Two gripper jaws slide along a beam and are kept centred by a small disc with two links; this block holds that disc's pivot under the beam. The beam is a 60 mm square steel tube with a 5 mm wall. The pivot is a shoulder screw with 16 mm of M10 thread, 16 mm in front of the beam's centreline at mid-length. The disc is 20 mm thick, its underside must lie 48 mm below the beam, and a 2.5 mm washer and 0.5 mm of play go above it. The links can pull along the beam with 300 N, 51 mm below it. Indoors, with paper dust; 40 a year.

The stack sets the thickness: 48 - 20 - 2.5 - 0.5 = 25 mm. That also solves the thread, because the beam's 5 mm wall couldn't hold 16 mm of M10. The hole is threaded 18.5 mm deep and drilled 3 mm further, which leaves 3.5 mm of steel above it.

The side pull is small for the block: 300 N x 26 mm at its free face is about 8 N m, taken by the screw's seat. At 66 mm wide, the block stands 3 mm out on each side of the beam and gives the fillet welds a ledge. It is 90 mm long.

It is laser cut from S355 and welded on. Drilling and tapping come after welding, blind from the free face, so that the pivot's position doesn't depend on weld pull.

CAD program (OpenSCAD, mm):

```openscad
// Hub block. Its free face is at z = 0, the beam's underside at z = 25, and the front is toward -y.

$fn = 96;

PITCH = [[4, 0.7], [5, 0.8], [6, 1], [8, 1.25], [10, 1.5], [12, 1.75], [16, 2], [20, 2.5]];
SHORT_RUN_OUT = 2;  // pitches drilled under the thread of a hole that stays blind in a plate
HUB_SIZE = [90, 66, 25];
HUB_TAP = 18.5;
CENTRE_Y = -16;
eps = 0.01;

function tap_hole_depth(size, thread, run_out = 3) = thread + run_out * lookup(size, PITCH);

// Blind tapped hole from z = 0 upward, drilled so many pitches deeper than its thread.
module tapped_hole(size, thread, run_out = 3) {
    translate([0, 0, -eps]) {
        cylinder(d = size, h = thread + eps);
        cylinder(d = size - lookup(size, PITCH), h = tap_hole_depth(size, thread, run_out) + eps);
    }
}

// A rounded rectangle.
module plate(width, height, thickness, radius) {
    linear_extrude(thickness)
        offset(r = radius)
            square([width - 2 * radius, height - 2 * radius], center = true);
}

difference() {
    plate(HUB_SIZE[0], HUB_SIZE[1], HUB_SIZE[2], 6);
    translate([0, CENTRE_Y, 0])
        tapped_hole(10, HUB_TAP, SHORT_RUN_OUT);
}
```
